Design the outer half of a robot's right upper arm; the other half meets it at x 0. Origin: shoulder centre; x outward, y forward, z up.

At the top both halves clasp a 48 mm square carrier with 6 mm corners, z -96 to -70, which has screw holes at y ±15, z -85. At z -272 the elbow turns on an 8 mm axle along x, from straight to 110° forward. Its bearing's inner ring ends at x 21.5, the turning parts reach 29 mm from the axis, and the axle's 14 mm head bears at x 29. A belt runs inside, x 11 to 20, up to a servo at y -10, z -188, and pulls the axle with 200 N.

Thread-forming 2.9 mm screws from the other half reach x 8 at (y, z) = (33, -145), (-37, -140) and (-33, -228). A coloured panel, up to 60 mm wide, lies flush in the outside from z -66 to -256, starting at x 22.5. An M3 screw holds it from inside at y -8, z -232, its head at x 22; the carrier's two 2.9 mm screws also pass through it, their heads at x 30. The straight arm puts 6 N m on the carrier. 20 a year.

Splitting the arm at x 0 lets belt and elbow go in from the side, and gives this half a flat face to print on. It is a PETG shell with 2.4 mm walls, built up from that face. The cheek and the wall over the carrier lie 22 and 24 mm above the bed with nothing under them, so they are printed on support.

The elbow end needs the most material. The cheek is solid from x 22 outward, with a 40 mm boss round the axle and the head partly sunk into it. A small 12 mm pad stands 0.5 mm proud inside and touches only the bearing's inner ring, so the elbow turns free of the cheek. The belt's 200 N on 8 × 7.5 mm of hole is 3.3 MPa.

At the top a square pocket, 0.1 mm clear on each side, takes the 6 N m by its shape as well as by the two screws. Three posts inside receive the other half's screws.

The panel lies in an opening with a 0.25 mm gap at its sides, round the elbow's cheek and under its lower edge. That edge is only 2.5 mm long, at y -19 to -16.5, but an opening that ended at z -256 like the panel would touch it there, so it goes down to z -256.25. I keep 2.9 mm of shell behind it at the carrier, where the clasp must stay closed.

The model, in CadQuery:

```python
"""Right outer half."""

import math
import cadquery as cq

BOTH = (-1, 1)
FAR = 400
USUAL = (3.3, 6.2, 2.3)
M3_CLEAR = 3.4
GAP = 0.25
B608 = (8, 22, 7)
TURN_Z = -64
HUB_BEARINGS = (-6, -32)
CARRIER = 24
CARRIER_BAND = (-26, -8)
CARRIER_SCREW_Z = -21
CARRIER_SCREW_SPAN = 15
UPPER_ARM, ARM_WALL, FORK_X, LUG_R = 272, 2.4, (22, 29), 22
UPPER_SEAT, UPPER_SCREWS, UPPER_SCREW_SEAT = 30, ((33, -145), (-37, -140), (-33, -228)), -5
PANEL_FRONT = ((25, -60), (29, -115), (21, -170), (11, -215), (8, -256))
PANEL_BACK = ((-19, -256), (-26, -215), (-30, -170), (-28, -115), (-21, -60))
PANEL_SCREW, PANEL_SCREW_SEAT = (-8, -232), 22
TONGUE_X, DRUM_R, ELBOW_WALL_X = 21.5, 29, (1.5, 9.5)
ELBOW_AXLE_HEAD = (14, 7.7)
UPPER_ROWS = ((-297, -29.5, 29.5, -34, 27, 4), (-272, -29.5, 29.5, -35, 28, 4), (-250, -30, 30, -37, 27, 3.6), (-218, -32.5, 32.5, -40, 22, 3.1),
              (-195, -34.5, 34.5, -42, 27, 2.8), (-165, -36.5, 36.5, -43, 36, 2.6), (-132, -38, 38, -43, 42, 2.5), (-98, -39, 39, -41, 43, 2.3),
              (-65, -38, 38, -38, 38, 2))
ELBOW_AXIS = (0, -UPPER_ARM)


def polar(radius, angle):
    return radius * math.cos(math.radians(angle)), radius * math.sin(math.radians(angle))


def rod(d, points, start, end):
    """Cylinders along X at points (y, z)."""
    return cq.Workplane("YZ", origin=(start, 0, 0)).pushPoints(points).circle(d / 2).extrude(end - start)


def about(half):
    return -half, half


def block(xs, ys, zs):
    """A box between limits."""
    return (
        cq.Workplane("XY")
        .box(xs[1] - xs[0], ys[1] - ys[0], zs[1] - zs[0], centered=False)
        .translate((xs[0], ys[0], zs[0]))
    )


def touch(radius, point, side):
    """Where a line from a point (y, z) touches a circle round the elbow's axis."""
    y, z = point[0], point[1] + UPPER_ARM
    angle = math.degrees(math.atan2(z, y) + side * math.acos(radius / math.hypot(y, z)))
    y, z = polar(radius, angle)
    return y, z - UPPER_ARM


def hull(radius, points, depth):
    """The outline stretched round the elbow's circle and points, given anticlockwise, extruded from the middle plane."""
    return (
        cq.Workplane("YZ")
        .moveTo(*touch(radius, points[-1], 1))
        .threePointArc((0, -UPPER_ARM - radius), touch(radius, points[0], -1))
        .polyline(points, includeCurrent=True)
        .close()
        .extrude(depth)
    )


def even(rows, count, sizes=4):
    """Rows at even steps, on curves that pass through the given rows and never overshoot them."""
    steps = [math.hypot(b[0] - a[0], max(abs(v - u) for u, v in zip(a[1:sizes + 1], b[1:sizes + 1]))) for a, b in zip(rows, rows[1:])]
    rates = [[(v - u) / h for u, v in zip(a, b)] for a, b, h in zip(rows, rows[1:], steps)]
    slopes = [rates[0], *([2 * p * q / (p + q) if p * q > 0 else 0 for p, q in zip(a, b)] for a, b in zip(rates, rates[1:])), rates[-1]]
    for i in range(count):
        s, k = i * sum(steps) / (count - 1), 0
        while k < len(steps) - 1 and s > steps[k]:
            s, k = s - steps[k], k + 1
        t, h = s / steps[k], steps[k]
        yield [(1 + 2 * t) * (1 - t) ** 2 * a + t * (1 - t) ** 2 * h * p + t * t * (3 - 2 * t) * b + t * t * (t - 1) * h * q
               for a, b, p, q in zip(rows[k], rows[k + 1], slopes[k], slopes[k + 1])]


def section(at, u0, u1, v0, v1, n):
    """A closed section u0 to u1 by v0 to v1; n is its fullness: 2 an ellipse, 6 nearly square."""
    points = []
    for k in range(24):
        u, v = polar(1, 135 + 15 * k)
        size = (abs(u) ** n + abs(v) ** n) ** (-1 / n)
        points.append(cq.Vector((u0 + u1 + (u1 - u0) * u * size) / 2, (v0 + v1 + (v1 - v0) * v * size) / 2, at))
    return cq.Wire.assembleEdges([cq.Edge.makeSpline(points, periodic=True, parameters=list(range(25)))])


def skin(rows, wall=0, count=12):
    """A smooth solid through rows (at, u0, u1, v0, v1, n). With a wall: the room inside it."""
    sections = [section(at, u0 + wall, u1 - wall, v0 + wall, v1 - wall, n) for at, u0, u1, v0, v1, n in even(rows, count)]
    return cq.Workplane(obj=cq.Solid.makeLoft(sections))


def carrier_band(z):
    return z + CARRIER_BAND[0], z + CARRIER_BAND[1]


def arm_room():
    """The room inside the arm, less what stands in it."""
    room = (
        skin(UPPER_ROWS, ARM_WALL)
        .cut(block(about(60), about(60), carrier_band(TURN_Z)))
        .cut(block((FORK_X[0], 60), about(60), (-FAR, -243)))
        .cut(block((PANEL_SCREW_SEAT, 60), about(60), (PANEL_SCREW[1] - 4, PANEL_SCREW[1] + 4)))
    )
    for y, z in UPPER_SCREWS:
        post = cq.Workplane("YZ", origin=(-1, 0, 0)).center(1.2 * y, z).slot2D(0.4 * abs(y) + 9, 9).extrude(10.5)
        room = room.cut(post)
    return room


def panel_room(play):
    """What the red panel takes from the outer half."""
    back, low = PANEL_BACK[0]
    front_run = [(y + play, z) for y, z in PANEL_FRONT]
    back_run = [(y - play, z) for y, z in PANEL_BACK]
    return (
        cq.Workplane("YZ", origin=(22.5, 0, 0))
        .moveTo(*front_run[0])
        .spline(front_run[1:], includeCurrent=True)
        .lineTo(*back_run[0])
        .spline(back_run[1:], includeCurrent=True)
        .close()
        .extrude(60 - 22.5)
        .union(block((22.5, 60), (back - play, 0), (low - play, low + 1)))  # the play under the panel's lower edge
        .cut(rod(2 * (LUG_R + 1 - play), [ELBOW_AXIS], 0, 60))
        .cut(block((0, CARRIER + 3), about(60), (carrier_band(TURN_Z)[0] - 1, carrier_band(TURN_Z)[1] + 1)))
        .cut(block((0, PANEL_SCREW_SEAT + 2.5), about(60), (-FAR, PANEL_SCREW[1] + 5)))
    )


def make_right_outer_half():
    gap, face = FORK_X
    clear, head, pilot = USUAL
    carrier_screws = [(y * CARRIER_SCREW_SPAN, TURN_Z + CARRIER_SCREW_Z) for y in BOTH]
    carrier = (
        cq.Workplane("XY", origin=(0, 0, TURN_Z + HUB_BEARINGS[1]))
        .rect(2 * (CARRIER + 0.1), 2 * (CARRIER + 0.1))
        .extrude(-HUB_BEARINGS[1])
        .edges("|Z")
        .fillet(6)
    )
    return (
        skin(UPPER_ROWS)
        .intersect(hull(LUG_R, [(LUG_R, -225), (60, -200), (60, 0), (-60, 0), (-60, -228)], 60))
        .cut(arm_room())
        .cut(block(about(60), about(60), (-66, -64.5)))
        .cut(carrier)
        .cut(hull(DRUM_R + 3, [(45, -UPPER_ARM), (45, -230), (0, -230)], gap))
        .cut(block((ELBOW_WALL_X[1], gap), (0, 45), (-240, -210)))
        .cut(block(about(gap), (-45, 0), (-FAR, -261)))
        .union(rod(12, [ELBOW_AXIS], TONGUE_X, gap))
        .union(rod(40, [ELBOW_AXIS], gap + 1, face + 4))
        .cut(rod(ELBOW_AXLE_HEAD[0] + 0.5, [ELBOW_AXIS], face, 40))
        .cut(rod(B608[0] + 0.1, [ELBOW_AXIS], -40, 40))
        .cut(rod(head, carrier_screws, UPPER_SEAT, 60))
        .cut(rod(clear, carrier_screws, CARRIER, UPPER_SEAT))
        .cut(rod(pilot, UPPER_SCREWS, 0, UPPER_SCREW_SEAT + 14))
        .cut(rod(M3_CLEAR, [PANEL_SCREW], PANEL_SCREW_SEAT, PANEL_SCREW_SEAT + 2.5))
        .cut(panel_room(GAP))
    )


result = make_right_outer_half()
```
